On a 25 kg multirotor the left rear arm sits high, and this part holds the arm's root block 84 mm above a 1.2 mm deck and takes up the landing load of the leg below. Measured inboard from the block's outer end, the block is 100 mm long and 48 mm wide, with M3 threads in its underside at 3.5, 50 and 96.5 mm, 21 mm to each side of its centreline; six more M3 screws hold its top to a 1.5 mm upper deck, which shares the arm's moment with this part; the leg's socket is held by four M4 screws that come up 6.8 mm through the deck on 24 × 31 mm (24 along the arm), centred 109 mm inboard and 0.6 mm from the block's centreline toward the craft's nose, and turned 9° anticlockwise from above. The rotors lift with up to 150 N, 420 mm outboard of the block's end, a hard landing puts 51 N·m on the M4 screws, and 60 are needed a year for dry outdoor use.

The load has to climb 84 mm from a foot that lies mostly inboard to a block that reaches outboard, so the part is a bracket with a curved front of 48 mm radius. It is milled from 6061 as an I-section: a 1.5 mm web in the middle, a 1.5 mm flange along the curve and one of about 1.5 to 3 mm along the back. Both pockets are open to the side, and their 4.2 mm corners suit an 8 mm cutter.

The landing moment over 24 mm pulls 51 / 0.024 / 2 = 1.1 kN on each of two M4 screws. The foot is therefore 6 mm thick and threaded right through, with two 13 mm holes to save weight.

The top is 4.5 mm thick at the inner block screws and runs out to 2 mm at the outer ones. The middle pair gets flat seats cut into the curve. The holes of the inner pair continue through the foot, so that a key reaches those screws from below, before the part is set on the deck, which closes the holes.

The model, in build123d:

```python
"""Left pylon."""

from functools import cache
from build123d import *

CLEAR = {3: 3.4, 4: 4.5}
LEAD_IN = 0.5
BLOCK = 48
FRONT_Z, REAR_Z = 350, 434  # arm axes
FLOOR_Z = FRONT_Z - BLOCK / 2
REAR_SWEEP = 32
BLOCK_SCREWS = [(s, t) for s in (-3.5, -50, -96.5) for t in (-21, 21)]
BLOCK_R = 4.2
PYLON_IN, PYLON_BACK, PYLON_OUT, PYLON_R, PYLON_TIP = -130, -106, -82, 48, 2
PYLON_H = REAR_Z - BLOCK / 2 - FLOOR_Z
PYLON_WALL, PYLON_TOP, PYLON_FOOT, PYLON_WEB, PYLON_NOTCH, PYLON_SEAT = 1.5, 4.5, 6, 1.5, 7, 3
PYLON_EYE, PYLON_EYE_AT = 13, [(-4, 12), (-4, -11)]  # lightening in the foot
LEG_SPREAD = 41
REAR_LEG_S = -105
SOCKET_SCREWS = [(x, y) for x in (-16, 8) for y in (-15.5, 15.5)]
UP = (Align.CENTER, Align.CENTER, Align.MIN)


def point(frame, x=0, y=0, z=0):
    return tuple(round(v, 3) for v in (frame * Pos(x, y, z)).position)


def plan(frame, x, y):
    return point(frame, x, y)[:2]


def sharp(sketch):
    """The vertices at which a sketch's outline turns a corner."""
    def turns(vertex):
        a, b = [edge.tangent_at(end) for edge in sketch.edges() for end in (0, 1) if (edge @ end - Vector(vertex)).length < 1e-5]
        return abs(a.dot(b)) < 0.9999

    return [vertex for vertex in sketch.vertices() if turns(vertex)]


def pylon_profile(wall=0, top=0, foot=0):
    """The side of a pylon, or with walls its pocket; y = 0 is the underside of the arm block, which its tip closes."""
    tip = PYLON_OUT + PYLON_R if wall else -LEAD_IN
    with BuildSketch() as side:
        Polygon((PYLON_IN + wall, foot - PYLON_H), (tip, foot - PYLON_H), (tip, -top), (PYLON_BACK + wall, -top), (PYLON_IN + wall, 3 * PYLON_FOOT - PYLON_H),
                align=None)
        with Locations((PYLON_OUT - wall, wall - PYLON_TIP)):
            RectangleRounded(2 * PYLON_H, 2 * PYLON_H, PYLON_R + wall, align=(Align.MIN, Align.MAX), mode=Mode.SUBTRACT)
        if wall:
            fillet(sharp(side), BLOCK_R)
    return side.sketch


def pylon_pocket():
    return pylon_profile(PYLON_WALL, PYLON_TOP, PYLON_FOOT)


def pylon_notch():
    """A flat seat in the curve for the head of a middle screw."""
    with BuildSketch() as notch:
        with Locations((BLOCK_SCREWS[2][0] - PYLON_NOTCH / 2 - BLOCK_R, -PYLON_SEAT)):
            RectangleRounded(3 * PYLON_NOTCH, 2 * PYLON_NOTCH, BLOCK_R, align=(Align.MIN, Align.MAX))
    return notch.sketch


PYLON_SOLE = Pos(REAR_LEG_S, 0) * Rot(Z=LEG_SPREAD - REAR_SWEEP)  # the leg socket stands turned against the arm
PYLON_FEET, PYLON_EYES = [plan(PYLON_SOLE, x, y) for x, y in SOCKET_SCREWS], [plan(PYLON_SOLE, x, y) for x, y in PYLON_EYE_AT]


@cache
def make_left_pylon():
    with BuildPart() as post:
        extrude(Plane.XZ * pylon_profile(), amount=BLOCK / 2, both=True)
        for side in (1, -1):
            extrude(Plane.XZ.offset(side * PYLON_WEB / 2) * pylon_pocket(), amount=side * BLOCK, mode=Mode.SUBTRACT)
            extrude(Plane.XZ.offset(side * BLOCK / 2) * pylon_notch(), amount=-side * PYLON_NOTCH, mode=Mode.SUBTRACT)
        with Locations(*BLOCK_SCREWS):  # the last pair runs on through the foot, for the key
            Hole(CLEAR[3] / 2)
        with Locations(*[(x, y, -PYLON_H) for x, y in PYLON_FEET]):
            Cylinder(2, PYLON_FOOT + 1, align=UP, mode=Mode.SUBTRACT)
        with Locations(*[(x, y, -PYLON_H) for x, y in PYLON_EYES]):
            Cylinder(PYLON_EYE / 2, PYLON_FOOT + 1, align=UP, mode=Mode.SUBTRACT)
    return post.part


result = make_left_pylon()
```
